Each unpowered front wheel of an outdoor rover needs a rim, 300 a year, for a tubeless 85/65-6.5 tyre of 275 mm diameter: bead seats 165 mm across and 56 mm apart, flanges 178 mm. Measured outward from the tyre's mid-plane, the hub's flange face lies at -12 mm, with six M5 threads on a 60 mm circle and a 46 mm spigot that passes through the rim. The valve snaps into an 8.3 mm hole, and a plastic cover's four fingers enter a 156 mm bore from outside and hook behind an edge at 29 mm with 0.6 mm barbs. The tread takes 800 N upward on bumps, or 535 N upward with 374 N sideways in a hard turn.

The sideways load governs: 374 N at 137.5 mm radius bends the web with 51.4 N m. I use six spokes, 11 mm wide and 8 mm thick, between radii of 39 and 69 mm. The most loaded one takes about 2 x 51.4 / (6 x 0.069) = 248 N over 30 mm, which gives 63 MPa at its root. 6061-T6 carries that easily, and 5 mm corner radii ease the stress there.

The rim is turned from solid, then the windows are milled. At 300 a year this avoids a casting tool, at the price of chips and some weight.

The web sits against the hub's face at -12 mm and centres on the 46 mm spigot. A well 152 mm in diameter and 16 mm wide lets one side of a bead drop in while the opposite side of the same bead is levered over the flange. The valve hole is in this well, midway between two spokes. A groove 1.2 mm deep, from 26 to 29 mm, catches the cover's barbs.

The flanges' inner edges, over which the tyre's sidewalls flex, would chafe them if left sharp. Both are turned to a 2 mm radius; the 4 mm thick flanges have room for it.

CAD program (FreeCAD, mm):

```python
"""Front rim."""

import FreeCAD as App
import Part
from FreeCAD import Vector

Z = Vector(0, 0, 1)
CLEAR = {3: 3.4, 4: 4.5, 5: 5.5, 6: 6.6, 8: 8.4}
BEAD_D, BEAD_W, RIM_D, RIM_W = 165, 56, 178, 64  # 6.5 inch rim
FLANGE_R = 2  # the tyre's sidewalls flex over the flanges' inner edges
WELL_D = 152
WELL_W = 16
LIP_D = 156
CATCH_D, CATCH_FROM, CATCH_TO = 158.4, 26, 29
VALVE_HOLE = 8.3
SPOKES, SPOKE_W, WINDOW_R, WEB = 6, 11, (39, 69), (-12, -4)
HUB_D = 46
HUB_CIRCLE = 60


def spun(points):
    """Revolves a half section of (radius, z) about Z."""
    half = Part.makePolygon([Vector(r, 0, z) for r, z in points + points[:1]])
    return Part.Face(half).revolve(Vector(0, 0, 0), Z, 360)


def stepped(start, steps, edge, out):
    """The (radius, z) of a row of (diameter, up to z), with a lead-in on each corner that faces an end. out: 1 on a shaft, -1 in a bore."""
    points, sizes = [], [out * d for d, _ in steps]
    for k, (d, end) in enumerate(steps):
        first = edge if d and all(sizes[k] - other > 2.5 * edge for other in sizes[:k]) else 0
        last = edge if d and all(sizes[k] - other > 2.5 * edge for other in sizes[k + 1:]) else 0
        points += [(d / 2 - out * first, start), (d / 2, start + first), (d / 2, end - last), (d / 2 - out * last, end)]
        start = end
    return list(dict.fromkeys(points))


def turned(start, outside, bore, edge=0.5):
    """A turned body from z = start: outside and bore are rows of (diameter, up to z)."""
    return spun(stepped(start, outside, edge, 1) + stepped(start, bore, edge, -1)[::-1])


RIM_CATCH = [(LIP_D, CATCH_FROM), (CATCH_D, CATCH_TO), (LIP_D, RIM_W / 2)]
FRONT_RIM_BORE = [(LIP_D, WEB[0]), (HUB_D, WEB[1]), (WELL_D - 8, -WEB[0]), *RIM_CATCH]


def rim_outside(well):
    return [(RIM_D, -BEAD_W / 2), (BEAD_D, -WELL_W / 2), (well, WELL_W / 2), (BEAD_D, BEAD_W / 2), (RIM_D, RIM_W / 2)]


rim = turned(-RIM_W / 2, rim_outside(WELL_D), FRONT_RIM_BORE)
flange_edges = [
    e for e in rim.Edges
    if isinstance(e.Curve, Part.Circle)
    and abs(e.Curve.Radius - RIM_D / 2) < 0.01
    and abs(e.Curve.Center.z) < RIM_W / 2 - 1
]
rim = rim.makeFillet(FLANGE_R, flange_edges)  # the inner ones only

web_t = WEB[1] - WEB[0]
base = Vector(0, 0, WEB[0])
windows = Part.makeCylinder(WINDOW_R[1], web_t, base).cut(Part.makeCylinder(WINDOW_R[0], web_t, base))
spoke = Part.makeBox(2 * WINDOW_R[1], SPOKE_W, web_t + 2, Vector(0, -SPOKE_W / 2, WEB[0] - 1))
windows = windows.cut([spoke.rotated(Vector(0, 0, 0), Z, 360 * k / SPOKES) for k in range(SPOKES)])
corners = [e for e in windows.Edges if e.BoundBox.ZLength > web_t / 2]
windows = windows.makeFillet(5, corners)
rim = rim.cut(windows)

hub_hole = Part.makeCylinder(CLEAR[5] / 2, web_t + 2, Vector(HUB_CIRCLE / 2, 0, WEB[0] - 1))
rim = rim.cut([hub_hole.rotated(Vector(0, 0, 0), Z, 360 * k / SPOKES) for k in range(SPOKES)])

front_valve = Part.makeCylinder(VALVE_HOLE / 2, 12, Vector(WELL_D / 2 - 6, 0, 2), Vector(1, 0, 0))
rim = rim.cut(front_valve.rotated(Vector(0, 0, 0), Z, 180 / SPOKES))

result = rim
Part.show(result)
```
